- Joins one end of all twelve coils of a three-phase motor into the star point.
- Leads: stripped copper, 1.2 mm, parallel to the axis, every 30° at 75.6 mm radius. Each is to be soldered by hand with an iron and should stay put meanwhile.
- Below: a moulded tray whose centring lip ends at 77.8 mm radius, 1.2 mm high, with gaps 4.8 mm wide at the leads.
- Above: a second tray rests on the ring; its floor is 1 mm thick and ends at 80.6 mm radius. The next live ring lies on it, round a lip of the same size. A moulded wall at 81.1 mm radius surrounds rings and trays.
- Creepage between rings, round the tray's outer edge: at least 2.5 mm.
- Current: 7 A per coil continuous, 21 A peak; neighbouring coils belong to different phases.
- Need: 3,000 a year.

The ring is flat, so 1.2 mm copper sheet cut by laser is enough. At 3,000 a year it needs no die.

Creepage sets the outside. The path runs out to the tray's edge, over 1 mm and back. The next ring is 159.6 mm outside and so ends 0.8 mm inside that edge. A star ring of the same size gives 2.6 mm in all, but only with the rings centred. The 155.8 mm bore fits over the lip with 0.1 mm to spare. That play is too much for rings of equal size: with both pushed 0.1 mm to the same side, 0.7 + 1 + 0.7 = 2.4 mm is left, 0.1 mm short. The tray between them has 0.5 mm of room to the wall as well; should it lie that far the other way, only 0.2 + 1 + 0.7 = 1.9 mm is left. This ring is therefore 158.2 mm outside and ends 1.5 mm inside the edge, which keeps 0.9 + 1 + 0.7 = 2.6 mm even then. It does nothing for the live rings further up, which are all 159.6 mm outside: between them 2.4 mm or less can still be left, so the trays there must grow toward the wall before they are made. The section is 1.2 × 1.2 = 1.44 mm². Because the phases alternate, no stretch carries more than one coil's current: about 5 A/mm² continuous, less than the 6 A/mm² in the 1.2 mm leads.

Twelve forks, 4.2 mm wide, point inward. Each mouth is 1.1 mm wide with a lead-in, and opens into a 1.3 mm seat. The 1.2 mm lead is drawn through the mouth and stays in the seat while it is soldered.

The model, in CadQuery:

```python
"""Star ring."""

import math
import cadquery as cq

SLOTS = 12
WIRE_PITCH = 1.28
WIRE_LAYERS = 4
WIRE_X = 71.7
WIRE_Y = 8
JOG_R = 1.5
JOG_ANGLE = 75
JOG_STRAIGHT = 0.8
JOG = 2 * JOG_R * (1 - math.cos(math.radians(JOG_ANGLE))) + JOG_STRAIGHT * math.sin(math.radians(JOG_ANGLE))
LEAD_SLOT_W = 1.3
RING_D, RING_BORE, RING_T = 158.2, 155.8, 1.2  # the outside keeps the creepage with rings and tray off centre
FORK_W, FORK_REACH, FORK_LEAD_IN, FORK_MOUTH = 4.2, 1.1, 0.5, 1.1
STAR_LEAD = (WIRE_X + JOG, -WIRE_Y - WIRE_PITCH * (WIRE_LAYERS - 1))


def polar(lead):
    return math.hypot(*lead), math.degrees(math.atan2(lead[1], lead[0]))


def bus_ring(lead, count):
    """A flat copper ring with an open fork for one lead of every so many coils; the stripped lead is drawn through the fork's mouth into its seat and soldered."""
    (r, angle), half, mouth = polar(lead), FORK_W / 2, FORK_MOUTH / 2
    side = [(RING_BORE / 2 + 1, half), (r - FORK_REACH, half), (r - FORK_REACH, mouth + FORK_LEAD_IN), (r - FORK_REACH + FORK_LEAD_IN, mouth), (r, mouth)]
    seat = cq.Workplane("XY").center(r, 0).circle(LEAD_SLOT_W / 2).extrude(RING_T)
    fork = (
        cq.Workplane("XY")
        .polyline(side + [(x, -y) for x, y in side[::-1]])
        .close()
        .extrude(RING_T)
        .cut(seat)
    )
    ring = cq.Workplane("XY").circle(RING_D / 2).circle(RING_BORE / 2).extrude(RING_T)
    for i in range(count):
        ring = ring.union(fork.rotate((0, 0, 0), (0, 0, 1), angle + i * 360 / count))
    return ring


result = bus_ring(STAR_LEAD, SLOTS)
```
